Three leads leave a round motor lid through an open slot, and a clamp must take a 20 N pull on them. Please design its loose half; the fixed half is already in the slot.

Datums: the slot's centre plane, the lid's outer face, and the level of the spindle axis. The lid has 31 mm radius and the slot lies 11 mm to one side of the axis. It is 9 mm wide, open at the top, with a round end centred 16.5 mm below axis level. Two round leads, 4.7 mm across in braid, pass 20.5 mm above and 14.5 mm below that level. A ribbon, 12.7 × 1 mm, passes 4 mm above it, flat along the centre plane, and must hardly be squeezed. The fixed half lies on the axis side, stops 0.3 mm short of the centre plane and rises 5 mm above the lid. Its beds for the round leads have 1.95 mm radius about the centre plane, and the floor of its ribbon recess lies 0.45 mm from that plane. Two M2 threads run square to the plane, 14.5 mm above and 6.8 mm below axis level, both 2.5 mm above the lid's outer face. 200 a year.

The jaw fills its half of the slot, with 0.05 mm of play at the wall, and stops 0.3 mm short of the centre plane. The 0.6 mm gap between the halves lets the screws pull on the leads and not metal on metal.

Each round lead lies in a bed of 1.95 mm radius, so it is squeezed 0.4 mm a side. Smooth beds would rely on friction alone. Two grooves across each bed leave three ribs, about 1.3 mm wide, that bite into the braid. The ribbon gets a shallow recess that squeezes it by only 0.1 mm in all, as long as the gap is 0.6 mm. No metal stops the jaw there, and drawn shut it would squeeze the ribbon by 0.7 mm. So tighten the two screws evenly, and stop when the gap measures 0.6 mm.

Two M2 screws pass through 2.4 mm holes in the spaces between the ribbon and the round leads, close to what they clamp. The jaw is 7 mm high, with 2 mm of that inside the slot, which locates it.

I mill it from 6061 and anodise it black. The 20 N pull remains to be tested.

The model, in OpenSCAD:

```openscad
// Clamp jaw. X runs from the spindle axis towards the slot, Y down from axis level and Z out of the lid.
// z = 0 is the jaw's inner end, 2 mm under the lid's outer face.

$fn = 96;

CAN_D = 62;
SLOT_X = 11;
SLOT_W = 9;
CLAMP_TIP_H = 2.5;
SLOT_Y = 16.5;
CLAMP_H = 7;
CLAMP_BOSS_Y = -25;
CLAMP_GAP = 0.6;
CLAMP_PLAY = 0.1;
// two grooves across each lead's bed leave three ribs that bite into it
BITE_W = 1.5;
BITE_L = 7.6;
BITE_H = 2.6;
BITE_Z = [2.1, 4.9];
JAW_SCREWS = [-14.5, 6.8];
JAW_SCREW_Z = 4.5;
MOTOR_LEAD_Y = -20.5;
RIBBON_Y = -4;
HALL_LEAD_Y = 14.5;
LEAD_D = 4.7;
SQUEEZE = 0.8;
RIBBON_SQUEEZE = 0.1;
RIBBON_WAYS = 10;
RIBBON_PITCH = 1.27;
RIBBON_T = 1;
hole_d = 2.4;

// The lid's cable slot, open at the top.
module slot_outline(play = 0) {
    hull()
        for (y = [SLOT_Y - CAN_D, SLOT_Y])
            translate([SLOT_X, y]) circle(d = SLOT_W - play);
}

module rounded_rectangle(w, h, r) {
    offset(r = r) square([w - 2 * r, h - 2 * r], center = true);
}

// The jaw's half of the cable clamp.
module clamp_outline() {
    difference() {
        intersection() {
            slot_outline(CLAMP_PLAY);
            circle(d = CAN_D, $fn = 360);
            translate([SLOT_X + CLAMP_GAP / 2, -CAN_D / 2]) square([SLOT_W, CAN_D]);
        }
        for (y = [MOTOR_LEAD_Y, HALL_LEAD_Y])
            translate([SLOT_X, y]) circle(d = LEAD_D - SQUEEZE);
        translate([SLOT_X + (RIBBON_T - RIBBON_SQUEEZE - SLOT_W) / 2, RIBBON_Y])
            rounded_rectangle(SLOT_W, RIBBON_WAYS * RIBBON_PITCH + 4.5, 2);
    }
}

module bite() {
    rotate([90, 0, 90])
        linear_extrude(BITE_H)
            hull()
                for (s = [-1, 1])
                    translate([s * (BITE_L - BITE_W) / 2, 0]) circle(d = BITE_W);
}

difference() {
    linear_extrude(CLAMP_H) clamp_outline();

    translate([SLOT_X - SLOT_W, CLAMP_BOSS_Y - SLOT_W, CLAMP_TIP_H])
        cube([2 * SLOT_W, SLOT_W, CLAMP_H]);

    for (y = [MOTOR_LEAD_Y, HALL_LEAD_Y], z = BITE_Z)
        translate([SLOT_X, y, z]) bite();

    for (y = JAW_SCREWS)
        translate([SLOT_X, y, JAW_SCREW_Z])
            rotate([0, 90, 0]) cylinder(d = hole_d, h = SLOT_W);
}
```
